- Needed: 200,000 a year, two per toy.
- Job: core of a roller under a toy kitten's front paw. It rolls forward, and small barrels round its rim let the paw slide sideways.
- Datum: roller's centre, z along its axis.
- Barrels: six, each 6.4 mm long and 5.4 across, with end pins 1.3 mm across and 0.9 long. Three lie at z = 3.2 and three at z = -3.2, half a pitch apart, their axes 6.3 mm from the roller's. They must turn freely and alone touch the floor, on a circle of 9 mm radius.
- Caps 1.4 mm thick close both faces, at z = 4 and -4. They are cut away round the barrels. Each has three holes for pegs, 5.8 mm from the axis and 1.74 mm across, widened to 2.6 mm for the outer 0.7 mm so that melted heads lie flush.
- Axle: fixed plastic, tapering from 4.14 to 3.85 mm.
- Load: 6.6 N when the paw lands, on one barrel at worst.
- Dust and hair from floors; no oil.

Six barrels have to be dropped in and shut in, so the hub is open on both faces. Three lobes a side stand between the barrels, with slots 1.5 mm wide for the 1.3 mm pins. The slots are 9 mm long overall, which leaves 0.4 mm at each end for the remains of a barrel's gate.

A 0.7 mm web in the middle parts the rows and clears each barrel by 0.15 mm. The mould parts there too, so both sides draw straight.

The lobes end at 8.65 mm radius. Between two barrels the roller sinks to about 8.86 mm, so the hub stays off the floor.

Nylon runs dry on the plastic axle and is tough enough for landings. The bore is 4.3 mm at its narrowest. Three 1.6 mm pegs on each face pass through the cap and are melted over, which saves screws in a part 17 mm across.

The model, in CadQuery:

```python
"""Roller hub."""

from math import cos, radians, sin
import cadquery as cq

DRAFT = 0.75
STAKE = 0.7
ROLLER_R = 9
ROLLER_BORE = 4.3
BARREL_AT, BARREL_L, BARREL_ROW, BARREL_PIN, BARREL_STUB, BARRELS = 6.3, 6.4, 3.2, 1.3, 0.9, 3
ROLLER_HUB_R, ROLLER_CORE, ROLLER_CAP, ROLLER_PEG, ROLLER_PEG_AT = 8.65, 4, 1.4, 1.6, 5.8


def polar(r, angle):
    return r * cos(radians(angle)), r * sin(radians(angle))


def staked_peg(at, face, d, sheet, staked):
    """A peg through a cap, strip or board, as moulded or with its end melted to a head."""
    peg = (
        cq.Workplane("XY", origin=(*at, face))
        .circle(d / 2)
        .extrude(sheet + STAKE * (1 if staked else 2.25))
    )
    if staked:
        peg = peg.union(cq.Workplane("XY", origin=(*at, face + sheet)).circle(1.5 * d / 2).extrude(STAKE))
    return peg


def roller_section(radius):
    """The hub's three lobes between the barrels of the upper row."""
    angles = [-90 + 360 * k / BARRELS for k in range(BARRELS)]
    gaps = [cq.Location(cq.Vector(*polar(BARREL_AT + 1, a), 0), cq.Vector(0, 0, 1), a) for a in angles]
    return (
        cq.Sketch()
        .circle(radius)
        .push(gaps)
        .rect(2 * (ROLLER_R - BARREL_AT) + 2.4, BARREL_L + 0.4, mode="s")
        .reset()
        .clean()
    )


staked = True

row = cq.Workplane("XY").placeSketch(roller_section(ROLLER_HUB_R)).extrude(ROLLER_CORE, taper=DRAFT)
row = row.union(cq.Workplane("XY").circle(ROLLER_HUB_R - 0.1).extrude(0.35))
row = row.cut(cq.Workplane("XY").circle(ROLLER_BORE / 2).extrude(ROLLER_CORE, taper=-DRAFT))

# seats of the barrels' pins, with room for a gate's stub
seats = (
    cq.Workplane("XY", origin=(0, 0, BARREL_ROW - BARREL_PIN / 2 - 0.1))
    .polarArray(BARREL_AT, -90, 360, BARRELS)
    .rect(BARREL_PIN + 0.2, BARREL_L + 2 * BARREL_STUB + 0.8)
    .extrude(ROLLER_CORE)
    .edges("|Z")
    .fillet(0.6)
)
row = row.cut(seats)

for k in range(BARRELS):
    at = polar(ROLLER_PEG_AT, 90 + 360 * k / BARRELS)
    row = row.union(staked_peg(at, ROLLER_CORE, ROLLER_PEG, ROLLER_CAP - STAKE, staked))

hub = row.union(row.mirror("XY").rotate((0, 0, 0), (0, 0, 1), 180))

result = hub
```
